The shaft of a peristaltic pump head carries two discs with six rollers between them. Lengths are measured backwards from the head's front face.

- Ball bearings 10 × 19 × 5, at 1.5 to 6.5 mm and 29.9 to 34.9 mm. The shaft must not clamp them against each other.
- Discs: bore 12 mm, 2.5 mm thick, with their inner faces at 9.7 and 26.7 mm. They must not slip.
- Six pins pass through both discs, so the front disc must still turn to find them before it is fixed.
- Drive from behind: a slot 3.5 mm wide and 6 mm deep, starting at 37.5 mm.
- A second head, with the same shaft, may be driven from the front. Its tang is 3 mm thick, reaches 6 mm in and must clear the front bearing's bore.
- Torque up to 0.9 N m, both ways.
- Splashes of water and ethanol.
- 2,000 a year.

Splashes call for stainless steel, and grade 303 machines well. All diameters are turned in one chucking so that they run true, then journals and seats are ground.

A 14 mm collar, 17 mm long, sets the discs apart. They press onto 12.03 mm seats, 0.03 mm over their bore. Ahead of the front seat is a short 11.8 mm pilot, on which the disc still turns until its holes meet the pins.

The journals are 10.004 mm. The rear bearing sits against a shoulder, while the front shoulder stops 0.3 mm short of its bearing, so the two never clamp each other.

The rear end is turned down to 9.5 mm and milled to a tang 3 mm thick and 6 mm long, which enters the drive slot by 4.9 mm. At 0.9 N m its shear stress is about 900 / (0.27 × 9.5 × 3²) = 39 MPa. The front end has a 3.5 mm slot, ending 0.5 mm beyond the second head's tang. If that tang were as wide as the journal, 10.004 mm, it would jam in the front bearing's 10 mm bore; 9.5 mm leaves 0.25 mm on each side.

CAD program (FreeCAD, mm):

```python
"""Rotor shaft."""

import FreeCAD as App
import Part
from FreeCAD import Vector

PLATE_T, GAP = 10, 16.4
HEAD_L = 2 * PLATE_T + GAP
COVER_T = 1.5
BEARING = (10, 19, 5)
DISC_T = 2.5
DISC_BORE = 12
DISC_SPAN = 17
COLLAR_D, PRESS, JOURNAL, END_FLOAT = 14, 0.03, 10.004, 0.3  # the journals are k5
TANG, TANG_L, SLOT, SLOT_L = 3, 6, 3.5, 5.5  # the slots take 0.25 of misalignment; the front one takes a second head's tang
TANG_D = 9.5  # clears the front bearing's bore
SHAFT_Y = (1, HEAD_L + TANG_L)
BEARING_Y = (COVER_T, HEAD_L - COVER_T - BEARING[2])
DISC_Y = ((HEAD_L - DISC_SPAN) / 2 - DISC_T, (HEAD_L + DISC_SPAN) / 2)


def shaft_steps():
    """Diameter, and how far behind the head's face it ends."""
    seat, pilot = DISC_BORE + PRESS, DISC_BORE - 0.2  # on the pilot the front disc still turns, to find its pins
    return [(JOURNAL, BEARING_Y[0] + BEARING[2] + END_FLOAT), (pilot, DISC_Y[0] + 0.5), (seat, DISC_Y[0] + DISC_T), (COLLAR_D, DISC_Y[1]), (seat, BEARING_Y[1]), (JOURNAL, HEAD_L), (TANG_D, SHAFT_Y[1])]


steps = []
start = SHAFT_Y[0]
for d, end in shaft_steps():
    steps.append(Part.makeCylinder(d / 2, end - start, Vector(0, 0, start)))
    start = end
steps[0].rotate(Vector(0, 0, 0), Vector(0, 0, 1), 90)  # the seam falls in the slot
shaft = steps[0].multiFuse(steps[1:])

ends = [e for e in shaft.Edges if isinstance(e.Curve, Part.Circle) and min(abs(e.CenterOfMass.z - z) for z in SHAFT_Y) < 1e-4]
shaft = shaft.makeChamfer(0.4, ends)

shaft = shaft.cut(Part.makeBox(SLOT, COLLAR_D, SHAFT_Y[0] + SLOT_L, Vector(-SLOT / 2, -COLLAR_D / 2, 0)))
for x in (-TANG / 2 - BEARING[0], TANG / 2):
    shaft = shaft.cut(Part.makeBox(BEARING[0], COLLAR_D, TANG_L, Vector(x, -COLLAR_D / 2, SHAFT_Y[1] - TANG_L)))

result = shaft
Part.show(result)
```
